A prosthetic knee and shin need a soft cover in two halves; this is the outer half, with the front panel. From the knee axis, it reaches from 26 mm above to 245 mm below, over a frame up to 34.5 mm wide each side. The other half offers screw posts 39 mm ahead and 41 below, and 34 behind and 209 below, and a 4.15 mm peg, 8 mm long, 31.5 ahead and 172 below. It must leave free a turning knee dome of 34.5 mm radius, a drop-shaped sensor cap on the axis that stands 36.8 mm out, a charging pad at the back of the calf, and two clamp screws 226 and 236 below. A 16 mm screw cap stands 36 mm out, 3 behind and 160 below. In the back of the calf a damper swings out to 51.7 mm behind the axis, 81 below. The whole calf may be 110 mm wide. It takes knocks, kneeling and water. Yearly need: 200.

Kneeling and knocks call for a skin that yields and springs back, so the shell is TPU with a 2.2 mm wall, and 4.7 mm at the raised cheek beside the knee. It swells to 49.5 mm from the middle at the calf, which keeps the pair of shells at 99 mm.

The seam runs beside the front panel and down the middle of the calf, so the panel stays in one piece. Two posts, 8 mm across, meet those of the other half. Each has a 3.2 mm hole for the screw and a 6 mm recess for its head. The peg is pressed into a 4 mm hole and holds the front seam shut between the screws.

The openings leave 1 mm round the dome and 0.5 mm round the pad. The sensor cap lies under the shell, in a recess that leaves 0.3 mm round it and ends level with its face. The back of the calf stays open down to 143 mm below the axis, where the damper swings out. Two 6 mm holes let a key through to the clamp screws. A 16 mm ring on the inside reaches the screw cap's face.

Injection moulding gives this thin, curved wall a closed, smooth surface. The gate belongs at the cheek, so that its thicker wall is packed while it sets and does not sink. Pins in the cavity form the recesses for the screw heads.

CAD program (build123d, mm):

```python
"""Protector outer shell."""

import math
from bisect import bisect
from functools import cache
from itertools import accumulate
from build123d import *

cover_rows = [(-245, -24, 7, 16, -18.5, 25, 3, 31), (-225, -27.5, 9, 20, -20, 29, 4, 35), (-190, -34, 12, 27, -22, 37.5, 6, 45), (-150, -41, 16, 35, -24, 46, 8, 55),
              (-115, -45, 18, 38, -26, 49.5, 9, 58), (-85, -47, 20, 36, -31, 47, 8, 54), (-55, -48, 22, 32, -38, 40.5, 4, 42), (-20, -46.5, 23, 31, -39, 39.5, 0, 34),
              (0, -44.5, 23, 31, -37, 39.5, 0, 31), (12, -41, 23, 30.5, -34, 39.5, 0, 28), (20, -35, 23, 30, -29, 38.5, 0, 23), (26, -26, 22, 28, -21, 35, 0, 16)]
cover_wall, cheek_rise, opening_w, groove_x = 2.2, 2.5, 48, 24.5
groove_line = [(21.5, -64), (23.7, -35), (groove_x, 17)]  # x, z
flank_line = [(-16, -240), (-19, -185), (-15, -155), (-13, -125), (-17, -95)]  # y, z
cheek_outline = [(-60, 24), (-60, -55), (-28, -55), (12, -42), (50, -20), (50, 24)]  # y, z
cheek_line = [(-33, -46), (0, -38), (7, -15), (6, 10)]  # y, z
calf_opening = [(70, -20), (34, -28), (31, -60), (38, -108), (46, -130), (54, -143), (70, -143)]  # y, z
cover_screws, cover_peg, cover_peg_d, cover_peg_l = [(-39, -41), (34, -209)], (-31.5, -172), 4, 8  # y, z; a peg holds the front seam shut between the screws
ear_inside = 21
ear_outside = 31
pivot_y = 3
pivot_z = -160
pivot_outside = 34
pin_cap_d = 16
pin_cap_t = 2
pad_at = (0, 41.5, -169)
pad_tilt = 16
pad_r = 18
pad_end_r = 5
pad_screw = 22
cap_r = 16.5
cap_tail = 28
cap_tail_r = 6.5
cap_h = 4.85
cap_gap = 0.95
knee_cap_r = 34.5
clamp_screws = (-236, -226)
clamp_screw_y = 22.5


def sin(angle):
    return math.sin(math.radians(angle))


def cos(angle):
    return math.cos(math.radians(angle))


SIDES = (-1, 1)
ON = (Align.CENTER, Align.CENTER, Align.MIN)
CUT = Mode.SUBTRACT


def even(rows, count=24):
    """Rows at even steps, on curves that pass through the given ones and never overshoot them."""
    steps = [math.dist(a[:5], b[:5]) for a, b in zip(rows, rows[1:])]
    rates = [[(v - u) / h for u, v in zip(a, b)] for a, b, h in zip(rows, rows[1:], steps)]
    slopes = [rates[0], *([2 * p * q / (p + q) if p * q > 0 else 0 for p, q in zip(a, b)] for a, b in zip(rates, rates[1:])), rates[-1]]
    starts, out = [0, *accumulate(steps)], []
    for s in (i * starts[-1] / (count - 1) for i in range(count)):
        k = min(bisect(starts, s), len(steps)) - 1
        t, h = (s - starts[k]) / steps[k], steps[k]
        out.append(tuple((1 + 2 * t) * (1 - t) ** 2 * a + t * (1 - t) ** 2 * h * p + t * t * (3 - 2 * t) * b + t * t * (t - 1) * h * q
                         for a, b, p, q in zip(rows[k], rows[k + 1], slopes[k], slopes[k + 1])))
    return out


def cover_body(rows, grow=0, ridge=(0, 0)):
    """The protector's shape: a crowned front panel, a facet at each side of it, and the round calf."""
    wires = []
    for z, front, panel, crease_x, crease_y, half, widest, back in even(rows, 26):
        front, panel, crease_x, crease_y, half, back = front - grow, panel + 0.4 * grow, crease_x + 0.85 * grow, crease_y - 0.55 * grow, half + grow, back + grow
        edge, crease = Vector(panel, front + panel / 14, z), Vector(crease_x, crease_y, z)
        crown = (edge + crease) / 2 + (crease - edge).cross(Vector(0, 0, 1)) * 0.05
        side = [crease, Vector(crease_x + 0.72 * (half - crease_x), (crease_y + widest) / 2, z),
                *(Vector(half * cos(a) ** 0.82, widest + (back - widest) * sin(a) ** 0.82, z) for a in (0, 20, 45, 70))]
        other = [Vector(-p.X, p.Y, z) for p in (*side[::-1], crown, edge)]
        wires.append(Wire([Edge.make_three_point_arc(other[-1], (0, front, z), edge), Edge.make_three_point_arc(edge, crown, crease),
                           Edge.make_spline([*side, Vector(0, back, z) + ridge, *other[:-2]], parameters=list(range(13))), Edge.make_three_point_arc(*other[-3:])]))
    return Solid.make_loft(wires)


def belt(*circles):
    """The outline of a belt round circles (x, y, radius), given anticlockwise; a negative radius is a hollow."""
    spans = []
    for (x0, y0, r0), (x1, y1, r1) in zip(circles, circles[1:] + circles[:1]):
        angle = math.atan2(y1 - y0, x1 - x0) - math.acos((r0 - r1) / math.hypot(x1 - x0, y1 - y0))
        out = Vector(math.cos(angle), math.sin(angle))
        spans.append((Vector(x0, y0) + out * r0, Vector(x1, y1) + out * r1))
    with BuildSketch() as sketch:
        with BuildLine():
            for (start, end), (following, _) in zip(spans, spans[1:] + spans[:1]):
                Line(start, end)
                TangentArc(end, following, tangent=end - start)
        make_face()
    return sketch.sketch


def outline(points, radius=0):
    with BuildSketch() as sketch:
        area = sum(a[0] * b[1] - b[0] * a[1] for a, b in zip(points, [*points[1:], points[0]]))
        Polygon(*(points if area > 0 else points[::-1]), align=None)
        if radius:
            fillet(sketch.vertices(), radius)
    return sketch.sketch


def rectangle(x0, x1, y0, y1, radius=0):
    return outline([(x0, y0), (x1, y0), (x1, y1), (x0, y1)], radius)


def prism(sketch, plane, start, end, mode=Mode.ADD, taper=0):
    """Extrudes a sketch from start to end along the plane's normal."""
    return extrude(plane.offset(start) * sketch, abs(end - start), dir=plane.z_dir * math.copysign(1, end - start), taper=taper, mode=mode)


def facing(at, way):
    """A place whose Z points along way."""
    return Plane(at, z_dir=way).location


def boss(at, way, d, length):
    with Locations(facing(at, way)):
        Cylinder(d / 2, length, align=ON)


def drilled(at, way, d, depth, sink=0):
    """A flat-bottomed hole from at along way, countersunk to the diameter sink."""
    with Locations(facing(at, way)):
        Cylinder(d / 2, depth, align=ON, mode=CUT)
        if sink:
            Cone(sink / 2, d / 2, (sink - d) / 2, align=ON, mode=CUT)


PAD = Pos(pad_at) * Rot(-90 - pad_tilt, 0, 0) * Rot(0, 0, 180)


def pad_outline(grow=0):
    return belt((0, -pad_screw, pad_end_r + grow), (0, 0, pad_r + grow), (0, pad_screw, pad_end_r + grow), (0, 0, pad_r + grow))


def cap_outline(grow=0):
    return belt((0, 0, cap_r + grow), (0, -cap_tail, cap_tail_r + grow))


@cache
def protector():
    """Both shells as one."""
    first, *middle, last = cover_rows
    with BuildPart() as cheek_grooves:
        prism(outline([(y + half, z - half) for half, line in ((-0.7, cheek_line), (0.7, cheek_line[::-1])) for y, z in line]), Plane.YZ, -60, 60)
        add(cover_body(cover_rows[5:], cheek_rise - 0.8), mode=CUT)
    with BuildPart() as cheeks:
        add(cover_body(cover_rows[5:], cheek_rise))
        prism(outline(cheek_outline, 6), Plane.YZ, -60, 60, Mode.INTERSECT)
        Box(2 * groove_x + 7, 200, 200, mode=CUT)
        add(cheek_grooves.part, mode=CUT)
    with BuildPart() as grooves:
        for side in SIDES:
            prism(outline([(side * (x + half), z) for half, line in ((-0.8, groove_line), (0.8, groove_line[::-1])) for x, z in line]), Plane.XZ, 20, 60)
        for (x, z), width in ((groove_line[0], 1.6), (groove_line[-1], -1.2)):
            prism(rectangle(-x, x, z, z + width), Plane.XZ, 20, 60)
        prism(outline([(y + half, z) for half, line in ((-0.7, flank_line), (0.7, flank_line[::-1])) for y, z in line]), Plane.YZ, -60, 60)
        add(cover_body([(first[0] - 1, *first[1:]), *middle, last], -0.8), mode=CUT)
    with BuildPart() as posts:
        for y, z in (*cover_screws, cover_peg):
            boss((-60, y, z), (1, 0, 0), 8, 120)
        for side in SIDES:
            boss((side * (pivot_outside + pin_cap_t), pivot_y, pivot_z), (side, 0, 0), pin_cap_d, 30)
            drilled((side * pivot_outside, pivot_y, pivot_z), (side, 0, 0), 12, 30)
        add(cover_body(cover_rows, -cover_wall / 2), mode=Mode.INTERSECT)
    with BuildPart() as piece:
        add(cover_body(cover_rows))
        add(grooves.part, mode=CUT)
        add(cheeks.part)
        add(cover_body([(first[0] - 1, *first[1:]), *middle[:-1], (middle[-1][0] - 1.5, *middle[-1][1:]), (last[0] - cover_wall - 0.5, *last[1:])], -cover_wall), mode=CUT)
        add(posts.part)
        prism(rectangle(-opening_w / 2, opening_w / 2, -23.5, 90, 19), Plane.XY, -40, 40, CUT)
        prism(outline(calf_opening, 5), Plane.YZ, -60, 60, CUT)
        with BuildPart(mode=CUT):
            Sphere(knee_cap_r + 1, rotation=(0, 90, 0))
            Box(opening_w - 4, 80, 80, mode=Mode.INTERSECT)
        cap_face = ear_outside + cap_gap + cap_h
        prism(cap_outline(0.3), Plane.YZ, -cap_face, cap_face, CUT)
        prism(cap_outline(1.4), Plane.YZ, -ear_outside - 0.3, ear_outside + 0.3, CUT)
        drilled((-ear_inside, 0, 0), (1, 0, 0), 65, 2 * ear_inside)
        prism(pad_outline(0.5), Plane(PAD), -2, 20, CUT)
        for y, z in cover_screws:
            drilled((0, y, z), (-1, 0, 0), 2.3, 9)
            drilled((0, y, z), (1, 0, 0), 3.2, 3)
            drilled((2.5, y, z), (1, 0, 0), 6, 50)
        for z in clamp_screws:
            drilled((0, clamp_screw_y, z), (1, 0, 0), 6, 50)
    return piece.part


def inner_side():
    """The room of the inner shell: its seam runs beside the front panel, and down the middle of the calf."""
    seam = [(-panel - 1.5, z) for z, _, panel, *_ in cover_rows[1:6]]
    with BuildPart() as room:
        prism(outline([(-7, -260), *seam, (-groove_x - 2, -45), (-groove_x - 2, 50), (-80, 50), (-80, -260)]), Plane.XZ, 0, 80)
        prism(rectangle(-80, 0, -260, -45), Plane.XZ, -80, 0)
        prism(outline([(-80, 0), (-groove_x - 2, 0), (0, 2), (0, 80), (-80, 80)]), Plane.XY, -45, 50)  # in the top opening its step leans 4 degrees
        for y, z in (*cover_screws, cover_peg):
            boss((0, y, z), (-1, 0, 0), 8.4, 30)
    return room.part


with BuildPart() as piece:
    add(protector())
    add(inner_side(), mode=CUT)
    drilled((0, *cover_peg), (1, 0, 0), cover_peg_d, cover_peg_l + 3)

result = piece.part
```
